We need the sheet for a small motor's stator; the stack is 4.9 mm high. A ring of 22 magnets turns round it, with an inner diameter of 35.5 mm. The stack is bonded on a 21.94 mm aluminium boss and kept from turning by a 1.5 mm pin, centred 11 mm from the axis.

The winding is three-phase, one coil on each tooth: 31 turns of 0.28 mm wire, laid in from outside through the slot openings, after 0.15 mm of insulation has gone on the slot walls. The motor gives 0.26 N m at its peak and runs at up to 3,360 rpm. It should turn smoothly by hand. We build 1,500 motors a year.

At 3,360 rpm, 11 pole pairs take the field through 616 cycles a second, so the sheet must be thin. With 0.35 mm electrical steel the stack takes 14 sheets. That is 21,000 a year, which justifies a progressive die.

Twenty-four teeth against 22 poles share few common positions: the rotor cogs 264 times a turn, in weak steps. The 35 mm outside leaves a 0.25 mm air gap.

Teeth are 1.6 mm wide, to leave the slots to the copper. Their shoes widen to 3.5 mm to gather flux and hold the coils in. The openings between shoes narrow to 0.95 mm, or 0.6 mm once insulated, and the wire still passes.

The 22 mm bore slips over the boss with room for glue. The ring behind the slots is 1.3 mm deep. The pin's notch lies behind a tooth, where there is most iron.

The model, in CadQuery:

```python
"""Stator lamination."""

import cadquery as cq

SLOTS = 24
STATOR_D = 35
STATOR_BORE = 22
STATOR_ROOT_D = 24.6
LAMINATION_T = 0.35
TOOTH_W, SHOE_AT, SHOE_TIP_AT, SHOE_W = 1.6, 16.7, 16.95, 3.5
KEY_GROOVE_D = 1.6


def stator_tooth():
    """The corners of one tooth on +x, which runs on past the rim."""
    side = [(STATOR_BORE / 2, TOOTH_W / 2), (SHOE_AT, TOOTH_W / 2), (SHOE_TIP_AT, SHOE_W / 2), (STATOR_D / 2 + 1, SHOE_W / 2)]
    return [(x, -y) for x, y in side] + side[::-1]


tooth = cq.Workplane("XY").polyline(stator_tooth()).close().extrude(LAMINATION_T)
teeth = cq.Workplane("XY").polarArray(0, 0, 360, SLOTS).eachpoint(lambda loc: tooth.val().moved(loc))
rim = cq.Workplane("XY").circle(STATOR_D / 2).extrude(LAMINATION_T)
bore = cq.Workplane("XY").circle(STATOR_BORE / 2).extrude(LAMINATION_T)
key_groove = cq.Workplane("XY").center(STATOR_BORE / 2, 0).circle(KEY_GROOVE_D / 2).extrude(LAMINATION_T)

lamination = (
    cq.Workplane("XY")
    .circle(STATOR_ROOT_D / 2)
    .extrude(LAMINATION_T)
    .union(teeth)
    .intersect(rim)
    .cut(bore)
    .cut(key_groove)
)

result = lamination
```
